A patrol robot feels obstacles with a sprung bar across each end. When the bar is pushed, it swings 54 mm back and sinks 25 mm. If its surface grips a leg or a wall on the way down, the bar can lock before it has given way.

Design the free-turning skin for the middle of the bar. It runs on a 24 mm steel tube, between two steel arms whose inner faces are 162 mm apart. The arms end in round eyes of 31 mm, concentric with the tube, and must not be what touches first. Expect pushes of 300 N, rain, grit and -10 to 40 °C, with no greasing. There is one on each bar, so 200 a year.

Polyethylene slides on steel without grease and doesn't rust, and HDPE comes as black pipe. A 32 mm pipe with a 3.6 mm wall needs sawing to length and, where its bore is tight, boring out.

Its outside stands half a millimetre proud of the arms' 31 mm eyes, and still a tenth when it is pressed back against the tube, so a flat surface meets the roller first. The bore comes to 24.8 mm, which leaves 0.8 mm over the tube for grit and for pipe that isn't quite round. But 3.6 mm is the least wall such pipe is sold with. It may run to about 4.1 mm, and a bore of 23.8 mm won't go over the tube, so any piece under 24.8 mm must be bored out to that size.

I cut it to 160 mm, 1 mm short of each arm. From 20 to 40 °C it grows by roughly 0.6 mm, so it still turns freely in summer. A 300 N push needs no more wall, because the steel tube backs it along its whole length.

CAD program (build123d, mm):

```python
"""Middle roller."""

from build123d import *

BAR_D = 32
ROLLER_WALL, ROLLER_PLAY = 3.6, 1
ARM_X = 85
ARM_T = 8
ON_BASE = (Align.CENTER, Align.CENTER, Align.MIN)


def boss(d, z0, z1, spots=((0, 0),), on=Location(), mode=Mode.ADD):
    """Round bosses from z0 to z1 of the place on."""
    with Locations(*[on * Pos(x, y, z0) for x, y in spots]):
        Cylinder(d / 2, z1 - z0, align=ON_BASE, mode=mode)


def holes(d, z0, z1, spots=((0, 0),), on=Location()):
    boss(d, z0, z1, spots, on, Mode.SUBTRACT)


MIDDLE_ROLLER_L = 2 * (ARM_X - ROLLER_PLAY) - ARM_T
d = BAR_D
wall = ROLLER_WALL
length = MIDDLE_ROLLER_L

with BuildPart() as tube:
    boss(d, -length / 2, length / 2)
    holes(d - 2 * wall, -length / 2, length / 2)

result = tube.part
```
